Three curved copper segments on a commutator must be held down on their plastic sleeve. Together they form a cylinder 4.5 mm across with three gaps, and they must stay insulated from each other. The rotor turns at 6,000 rpm, each segment weighs about 0.06 g, and the parts reach about 90 °C. From the face of a ceramic ring already in place, 3.45 mm of the segments is free; the far part of this is the track for a carbon 1.8 mm wide, and the rotor floats 0.25 mm either way. Anything fitted here should stay within 8 mm diameter. One is needed per motor, 200,000 a year.

A metal band would short the segments, so this is a moulded ring of glass-filled nylon, which stays stiffer than plain nylon at 90 °C.

The pull on it is small: 0.06 g at 2.1 mm radius and 628 rad/s is 0.05 N a segment. What it must do is keep its grip. The bore is 4.46 mm, 0.04 mm under the segments, which stretches the ring by 0.9 percent, well within what the material takes. Some of that grip will relax with heat, so a drop of varnish should lock it.

It is 0.8 mm wide. That leaves 2.65 mm of track for a carbon that sweeps 2.3 mm, or about 0.17 mm to spare at each side.

The outside is 6.5 mm, giving a wall of 1 mm, which fills easily in the mould and lies inside the 8 mm limit. Its plain section has no undercuts, and either face can go on first.

The model, in CadQuery:

```python
"""Clamp ring."""

import cadquery as cq

PRESS = 0.02
SLEEVE_D = 3.8
SEGMENT_T = 0.35
CLAMP_D = 6.5
CLAMP_T = 0.8
COMMUTATOR_R = SLEEVE_D / 2 + SEGMENT_T
outside = CLAMP_D
bore = 2 * COMMUTATOR_R - 2 * PRESS
length = CLAMP_T

result = cq.Workplane("XY").circle(outside / 2).circle(bore / 2).extrude(length)
```
